At both ends of every roller axle in a conveyor bed, a sliding support carries the fixed shaft, so that belts can be tensioned. The shaft's axis is the datum.

- Shaft: 30 mm diameter, with a flat 2 mm deep over its last 5.5 mm. The support must keep it from turning.
- Load: up to 4.9 kN down, on to a level ledge 25 mm below the axis. The ledge is 6 mm wide, against the bed's side frame.
- Travel: 4 mm either way along the ledge.
- An M8 screw pushes the support lengthwise. It runs level with the axis, 16 mm inboard of the support's outer face. The lug that holds it starts 100 mm from the axis at mid-travel.
- A wheel rim, 145 mm in diameter, turns 7 mm inboard of that outer face.
- It must be adjustable after years of damp and dust. 960 are needed each year.

There are only 7 mm between the support's outer face and the wheel, so the part is a 5 mm plate with an ear folded inward where the wheel has ended. It is laser-cut from S235 and folded once.

The plate is 50 mm high, which puts its lower edge on the ledge with the shaft at the right level. The shaft presses on it with 4.9 kN / (30 × 5) = 33 MPa.

The hole is a D, 30.3 mm across, that fits the shaft's flat. It stops the shaft from turning, and the flat side faces the ear, so the screw's push goes straight on to the flat.

The ear's outer face lies 90 mm from the axis and its inner face 85 mm; the rim's radius is 72.5 mm, so 12.5 mm stay free. The ear reaches 30 mm inward, and the screw meets it beyond the bend. Zinc plating keeps the part sliding where paint would stick.

CAD program (CadQuery, mm):

```python
"""Axle slider."""

import math

import cadquery as cq

SIDE_T = 5
SIDE_R = 5
BEARING_BORE = 30
AXLE_FLAT = 2
SLIDER_H, SLIDER_EAR_Y, SLIDER_EAR, SLIDER_PLAY = 50, 90, 30, 0.3  # carries the shaft's end, and slides on a ledge

slider = (
    cq.Workplane("XY")
    .moveTo(0, SLIDER_H / 2)
    .lineTo(0, -SLIDER_EAR_Y)
    .lineTo(-SLIDER_EAR, -SLIDER_EAR_Y)
    .lineTo(-SLIDER_EAR, SIDE_T - SLIDER_EAR_Y)
    .lineTo(-SIDE_T, SIDE_T - SLIDER_EAR_Y)
    .lineTo(-SIDE_T, SLIDER_H / 2)
    .close()
    .extrude(SLIDER_H / 2, both=True)
)
slider = slider.edges(cq.selectors.NearestToPointSelector((-SIDE_T, SIDE_T - SLIDER_EAR_Y, 0))).fillet(SIDE_R)
slider = slider.edges("|Z and >X and <Y").fillet(SIDE_R + SIDE_T)

# the tension screw pushes on the shaft's flat
radius = (BEARING_BORE + SLIDER_PLAY) / 2
flat_y = AXLE_FLAT - radius
flat_z = math.sqrt(radius**2 - flat_y**2)
bore = (
    cq.Workplane("YZ")
    .moveTo(flat_y, -flat_z)
    .threePointArc((radius, 0), (flat_y, flat_z))
    .close()
    .extrude(-SIDE_T)
)

result = slider.cut(bore)
```
